Small job: the pinion on the gearmotor that turns a pet's food bowl. Datum: the motor's axis, heights from the robot's floor line.

The motor hangs its shaft down to 41 mm. It is 4 mm thick, 3.5 over a flat that runs from 41 to 49.5 mm. The plate above ends at 50 mm, and two screw heads under it, 5.6 mm across, sit 8.5 mm to either side of the shaft.

The mating gear is acetal: 28 teeth, module 1.5, 20 degrees, 33 mm away, from 39 to 43 mm high. It slides sideways into mesh each time the tray is pushed home. Below the pinion, a trough has its floor at 39.3 mm and is 30 mm wide.

A clutch limits the bowl to 0.5 N m. The pinion must hold on the shaft with no screw and run dry beside food. 10,000 a year.

At 33 mm from a 28-tooth gear the pinion has 16 teeth. Nylon against acetal runs dry with less wear than acetal on itself, so it is moulded in PA6.

The bowl's 0.5 N m is 0.29 N m here, or 24 N at the 12 mm pitch radius. Over the 3 mm that both gears share, a tooth with sharp root corners, loaded at its tip, would bend about a root 2.03 mm thick, 3.4 mm further in: 6 x 24 x 3.4 / (3 x 2.03 x 2.03) = 40 MPa. Moist PA6 yields at about 45 MPa, so it bears this only without a notch. The roots therefore have a radius of 0.4 mm. The weakest section is then 2.11 mm thick, 3.2 mm in from the tip: 6 x 24 x 3.2 / (3 x 2.11 x 2.11) = 35 MPa. Such a radius still raises the peak about 1.24 times, to 43 MPa, which is just under the yield. It ends 10.49 mm from the axis, just below the mating gear's tips, which come to 33 - 22.5 = 10.5. A somewhat larger one would clear them too, as they are only 0.8 mm wide, in gaps 1.9 mm wide at the root; there is room for it if the teeth need more strength. The teeth are thinned for 0.6 mm of play in the pair, so the gear enters mesh easily when the tray slides in.

The toothed part is 4 mm thick and starts at 40 mm, 0.7 above the trough. A slim hub of 4.2 mm radius rises to 49.5, between the screw heads, and so grips the whole flat. Its D bore is 3.91 mm, a press fit, and closed below: the shaft bottoms in it and sets the height. A ring-shaped recess underneath keeps the walls even, so the teeth stay true.

The part in FreeCAD (millimetres):

```python
"""Bowl pinion, on the motor's axis with its hub up. z = 0 is the underside of the teeth, 40 mm above the robot's floor line.
FLOOR_Z and UNDER_Z are the top and underside of the plate that the motor stands on, from that line."""

import math
import FreeCAD as App
import Part
from FreeCAD import Vector

WALL = 3
THIN_WALL = 2.5
DRAFT = 1
FLOOR_Z = 53
UNDER_Z = FLOOR_Z - WALL
MODULE = 1.5
BACKLASH = 0.6
BOWL_PINION_TEETH = 16
BOWL_GEAR_W = 4
BOWL_PINION_Z = 40
BOWL_SHAFT_L = 12
BOWL_PINION_ROOT = 0.4


def tan(degrees):
    return math.tan(math.radians(degrees))


def polar(r, degrees):
    return Vector(r * math.cos(math.radians(degrees)), r * math.sin(math.radians(degrees)), 0)


def line(start, end):
    return Part.LineSegment(start, end).toShape()


def gear_outline(teeth, first=0.0, dedendum=1.25):
    """Involute teeth of 20 degrees; the first points along +x, turned by first."""
    pitch = MODULE * teeth / 2
    base, root, tip = pitch * math.cos(math.radians(20)), pitch - dedendum * MODULE, pitch + MODULE

    def involute(r):
        a = math.acos(min(base / r, 1))
        return math.degrees(math.tan(a) - a)

    def half(r):
        return 90 / teeth - math.degrees(BACKLASH / 4 / pitch) + involute(pitch) - involute(r)

    start, edges = max(base, root), []
    for k in range(teeth):
        middle = first + k * 360 / teeth
        if base > root:
            edges.append(line(polar(root, middle - half(base)), polar(base, middle - half(base))))
        edges.append(Part.Arc(*(polar(r, middle - half(r)) for r in (start, pitch, tip))).toShape())
        edges.append(line(polar(tip, middle - half(tip)), polar(tip, middle + half(tip))))
        edges.append(Part.Arc(*(polar(r, middle + half(r)) for r in (tip, pitch, start))).toShape())
        if base > root:
            edges.append(line(polar(base, middle + half(base)), polar(root, middle + half(base))))
        edges.append(line(polar(root, middle + half(start)), polar(root, middle + 360 / teeth - half(start))))
    return Part.Face(Part.Wire(edges))


# On the bowl's gearmotor; the bowl's gear runs into mesh with it as the tray slides home
top = UNDER_Z - 0.5 - BOWL_PINION_Z
pinion = gear_outline(BOWL_PINION_TEETH, 180 / BOWL_PINION_TEETH).extrude(Vector(0, 0, BOWL_GEAR_W))
roots = [e for e in pinion.Edges
         if e.BoundBox.ZLength > BOWL_GEAR_W / 2
         and math.hypot(e.CenterOfMass.x, e.CenterOfMass.y) < MODULE * (BOWL_PINION_TEETH / 2 - 1)]
pinion = pinion.makeFillet(BOWL_PINION_ROOT, roots)  # PA6 is weak at a notch; the radius ends below the mating gear's tips

hub_h = top - BOWL_GEAR_W
hub = Part.makeCone(4.2, 4.2 - hub_h * tan(DRAFT), hub_h, Vector(0, 0, BOWL_GEAR_W))
pinion = pinion.fuse(hub).removeSplitter()

recess_h = BOWL_GEAR_W - THIN_WALL
recess = Part.makeCone(8.2, 8, recess_h).cut(Part.makeCone(4.2, 4.4, recess_h))

# the gearmotor's 4 mm D shaft, which bottoms in it
shaft_z = FLOOR_Z - BOWL_SHAFT_L - BOWL_PINION_Z
shaft = Part.makeCylinder(1.955, top, Vector(0, 0, shaft_z))
shaft = shaft.cut(Part.makeBox(2, 4, top, Vector(1.455, -2, shaft_z)))

result = pinion.cut(recess).cut(shaft)
Part.show(result)
```
